A technician reaches between crowded cables, hooks a finger on this handle and pulls a network plug out of its port, often at a slant. The pull is up to 30 N.

It is fixed for good to two steel tails, 0.3 mm thick. Take the origin midway between them, where they leave the plug, with y pointing back. The tails stand at x ±8.225, run from y 0 to 6.0 and z -2.7 to 2.7, and each has four 1.6 mm holes at y 1.9 and 4.5, z ±1.3. The plug's end face is at y -0.2.

The plug's cable, 7.0 mm across, leaves along y at z 1.6 and must pass freely. Neighbouring plugs leave 21 mm of width, z -7 to 7 and 60 mm of length. Indoors, 0 to 70 °C; 200,000 a year.

A slanting pull calls for a handle that bends without breaking, so it is stiff TPU. It is moulded directly over the tails: the plastic fills their eight holes and needs no fasteners. Shear in these keys is 30 / (8 x 2.0 x 2 faces) = 0.9 MPa.

The shape is a loop, 18.8 wide and 52.8 long. Its 14.2 wide opening leaves 3.6 on each side of the cable. Tall cheeks enclose the tails with about 0.9 of plastic on either face, then slope down to the rails.

The rails are 2.3 wide and about 3.6 high where they meet the finger pad, so the pull stresses them to 30 / (2 x 8) = 1.9 MPa. They are waved in side view.

The pad closes the far end. It is 1.3 thick and lies below the cable, so a finger can press on it from below without moving the cable aside. The upper edges are rounded by 0.6 for the finger.

The model, in FreeCAD:

```python
"""Pull tab."""

import math

import FreeCAD as App
import Part
from FreeCAD import Vector

HALF = 18.35 / 2
BODY_L = 52.4
SMALL_R = 0.3
PLAY = 0.1
RUNNING = 0.2
SHELL_L, BLOCK_H = 68.0, 12.1
SHEET = 0.3
PLATE_Z, TAIL_TOP = 2.5, 7.9
TAIL_JOG, INSET = 0.7, 0.1
TAIL_END, KEY_D = 74.2, 1.6
KEYS = [(y, z) for y in (70.1, 72.7) for z in (3.9, 6.5)]  # holes that the tab's plastic fills
CREST_X = HALF - SHEET / 2
ARM_X = CREST_X - INSET
TAB_DROP, TAB_DRAFT = 0.6, 0.6
TAB_Y, TAB_END, TAB_HALF, TAB_R, TAB_EDGE = SHELL_L + RUNNING, 121.0, 9.4, 5.0, 0.6
TAB_AT = Vector(0, TAB_Y, (PLATE_Z + TAIL_TOP) / 2)  # the tab's origin, between the slider's tails
RAIL_W, PAD_Y, PAD_T = 2.3, 108.5, 1.3
CHEEK = [(TAB_Y, 10.8), (73.5, 10.0), (76.0, 7.5), (77.8, 3.2)]
TAB_HEEL = [(TAB_Y, 0.8), (74.0, 0.8), (77.0, -TAB_DROP)]
RAIL_UNDER = [(88.0, -TAB_DROP), (101.0, 1.2), (110.0, 0.4), (TAB_END, -TAB_DROP)]
RAIL_OVER = [(88.0, 3.2), (101.0, 5.0), (110.0, 4.0), (TAB_END, 2.4)]
CABLE_Z = 6.8


def rounded_wire(half, y0, y1, r0, r1, z):
    """A rectangle with corner radius r0 at y0 and r1 at y1; a radius of 0 is a sharp corner."""
    corners = [
        (-half + r0, y0 + r0, r0, 180),
        (half - r0, y0 + r0, r0, 270),
        (half - r1, y1 - r1, r1, 0),
        (-half + r1, y1 - r1, r1, 90),
    ]
    arcs = [
        [Vector(x + r * math.cos(math.radians(start + a)), y + r * math.sin(math.radians(start + a)), z)
         for a in (0, 45, 90)]
        for x, y, r, start in corners
    ]
    edges = []
    for i, arc in enumerate(arcs):
        if corners[i][2] > 0:
            edges.append(Part.Arc(*arc).toShape())
        edges.append(Part.LineSegment(arc[2], arcs[(i + 1) % 4][0]).toShape())
    return Part.Wire(edges)


def drafted_block(half, y0, y1, r0, r1, z, h, draft):
    """A rounded block whose walls lean inwards by the draft angle."""
    d = h * math.tan(math.radians(draft))
    bottom = rounded_wire(half, y0, y1, r0, r1, z)
    top = rounded_wire(half - d, y0 + d, y1 - d, r0 - d if r0 else 0, r1 - d if r1 else 0, z + h)
    return Part.makeLoft([bottom, top], True, True)


def waved_prism(points, rail, slope, x, length):
    """A side profile of straight lines and one waved rail, extruded along X."""
    rail = [Vector(x, y, z) for y, z in rail]
    points = [Vector(x, y, z) for y, z in points]
    wave = Part.BSplineCurve()
    wave.interpolate(Points=rail, InitialTangent=Vector(0, 1, 0), FinalTangent=Vector(0, 1, slope))
    lines = Part.makePolygon([rail[-1], *points, rail[0]])
    return Part.Face(Part.Wire(lines.Edges + [wave.toShape()])).extrude(Vector(length, 0, 0))


def normal_z(face):
    """The upward part of the normal in the middle of a face."""
    u0, u1, v0, v1 = face.ParameterRange
    return face.normalAt((u0 + u1) / 2, (v0 + v1) / 2).z


def make_tails():
    """The slider's two flat tails, which the tab is moulded around."""
    y0 = TAB_Y - 1
    x0 = ARM_X - TAIL_JOG - SHEET / 2
    tail = Part.makeBox(SHEET, TAIL_END - y0, TAIL_TOP - PLATE_Z, Vector(x0, y0, PLATE_Z))
    for y, z in KEYS:
        tail = tail.cut(Part.makeCylinder(KEY_D / 2, SHEET + 2, Vector(x0 - 1, y, z), Vector(1, 0, 0)))
    return tail.fuse(tail.mirror(Vector(0, 0, 0), Vector(1, 0, 0)))


def under_tab():
    """All that lies below the pull tab's underside."""
    points = [(TAB_END + 30, -TAB_DROP), (TAB_END + 30, -20), (0, -20),
              (0, TAB_HEEL[0][1]), *TAB_HEEL[1:]]
    return waved_prism(points, RAIL_UNDER, -0.03, -40, 80)


below, height = -2 * TAB_DROP, BLOCK_H + TAB_DROP
opening_r = TAB_R - RAIL_W
opening = drafted_block(TAB_HALF - RAIL_W, BODY_L - RAIL_W, TAB_END - RAIL_W,
                        opening_r, opening_r, below, height, -TAB_DRAFT)

# The loop from above
loop = drafted_block(TAB_HALF, TAB_Y, TAB_END, 0, TAB_R, below, height, TAB_DRAFT)

# Cheeks and waved rails from the side
side = waved_prism([(TAB_END, -2), (TAB_Y, -2), *CHEEK], RAIL_OVER, -0.15, -TAB_HALF, 2 * TAB_HALF)
bends = [e for e in side.Edges
         if abs(e.CenterOfMass.x) < PLAY and TAB_Y + 1 < e.CenterOfMass.y < CHEEK[-1][0] + 1]
side = side.makeFillet(1.5, bends)
tab = loop.cut(opening).common(side)

# Round the rim of the upper faces, except at the front
crown = [e for f in tab.Faces if normal_z(f) > 0.2 for e in f.Edges]
rim = [e for e in crown if sum(e.isSame(other) for other in crown) == 1 and e.CenterOfMass.y > TAB_Y + 1]
tab = tab.makeFillet(TAB_EDGE, rim)

# The finger pad inside the rim
pad = drafted_block(TAB_HALF - RAIL_W / 2, PAD_Y, TAB_END - RAIL_W / 2,
                    0.5, TAB_R - RAIL_W / 2, below, CABLE_Z, TAB_DRAFT)
pad = pad.common(under_tab().translated(Vector(0, 0, PAD_T)))
tab = tab.fuse(pad)
pad_top = min(
    (f for f in tab.Faces if normal_z(f) > 0.9 and abs(f.CenterOfMass.x) < PLAY),
    key=lambda f: f.CenterOfMass.z,
)
tab = tab.makeFillet(SMALL_R, [e for e in pad_top.Edges if e.CenterOfMass.y > PAD_Y + 1])
tab = tab.cut(under_tab()).cut(make_tails())

result = tab.translated(TAB_AT * -1)
Part.show(result)
```
